The rear cover of a robot's base ends at the top in an open, inward-leaning shoulder. This part closes the opening and ties the cover down to the plate beneath.

Datum: base centre, y toward the rear.
- Shoulder: 1.5 mm steel. The corners of its inner edge are at (±292, 319) and (±190, 389). The joint is in plain sight and must shed wiping water.
- The plate below is flat, with M4 threads at (±163, 374) and (±242, 338).
- The plate is notched for air in both slanted edges. The notches are 56 mm long and 22 mm deep, centred near (±206, 359).
- A hood comes down over the front of the opening. Its foot is at y = 326, and no gap may show beneath it. The hood's sheet leans, so the foot's outer edge is 2.5 mm above the plate and its inner edge only 1.5 mm.
- Load: knocks on the cover only.
- One per robot, 60 a year.

With a flat plate below and only 1.5 mm under the hood's foot, the cap has to be a flat sheet. It is laser cut from 1.5 mm DC01, the same metal and gauge as the shoulder, so that the two weld cleanly and are powder coated together. A screwed joint would leave a crack for water.

The outline follows the shoulder's inner edge with about 0.1 mm to spare. The shoulder's edge is cut square and leans, so the seam opens to 1.2 mm at the top. It is welded with filler rod and dressed flush, so that water runs off. The straight front edge lies at y = 306. It runs 20 mm in under the hood's foot, so nobody can see into the base. But the cap's 1.5 mm takes up all the height under the foot's inner edge, and with paint on both, the hood would press and scrape on it. So the hood's designer is asked to cut its rear panel 1 mm shorter at the foot, which lifts that edge by 0.7 mm. The two coats of paint take about 0.2 mm of this, and the rest stays clear. The hood's model doesn't have this change yet, and neither part may be made before it does.

Four 6 mm holes take flanged M4 screws with 1 mm of play each way, because the cover is also held elsewhere. All four lie outside the hood, where a key reaches them. Two slots, 50 × 10 mm, stand over the notches in the plate and let air through. They lie parallel to the slanted edges, which keeps an even strip of metal beside the weld.

The part in CadQuery (millimetres):

```python
"""Rear cap."""

from math import atan2, pi, tan
import cadquery as cq

SKIN = 1.5
HALF_W = 325
SIDE_END_Y = 336
REAR_Y, REAR_HALF = 422, 200
SHOULDER_IN = 32
COVER_HOLE = 6  # under a flanged M4 head: 1 mm each way, as the cover is also held elsewhere
CAP_Y = 316
CAP_SCREWS = [(s * x, y) for s in (-1, 1) for x, y in ((163, 374), (242, 338))]
VENT, VENT_AT, VENT_TURN = (50, 10), (205, 358), 34.5


def both(half):
    """An outline from its right half."""
    return [*half, *((-x, y) for x, y in reversed(half))]


def plan(inset=0):
    """The two rear corners of the base's right side, from the front to the rear, moved in by inset."""
    slant = atan2(HALF_W - REAR_HALF, REAR_Y - SIDE_END_Y)
    side, rear = (inset * tan(a / 2) for a in (slant, pi / 2 - slant))
    return [(HALF_W - inset, SIDE_END_Y - side), (REAR_HALF - rear, REAR_Y - inset)]


def make_rear_cap():
    side, rear = plan(SHOULDER_IN + 1.2)
    cap = (
        cq.Workplane("XY")
        .polyline(both([(side[0], CAP_Y - 10), side, rear]))
        .close()
        .pushPoints(CAP_SCREWS)
        .circle(COVER_HOLE / 2)
        .extrude(SKIN)
    )
    vent = (
        cq.Workplane("XY")
        .box(*VENT, SKIN, centered=(True, True, False))
        .edges("|Z")
        .fillet(2)
        .rotate((0, 0, 0), (0, 0, 1), -VENT_TURN)
        .translate((*VENT_AT, 0))
    )
    return cap.cut(vent).cut(vent.mirror("YZ"))


result = make_rear_cap()
```
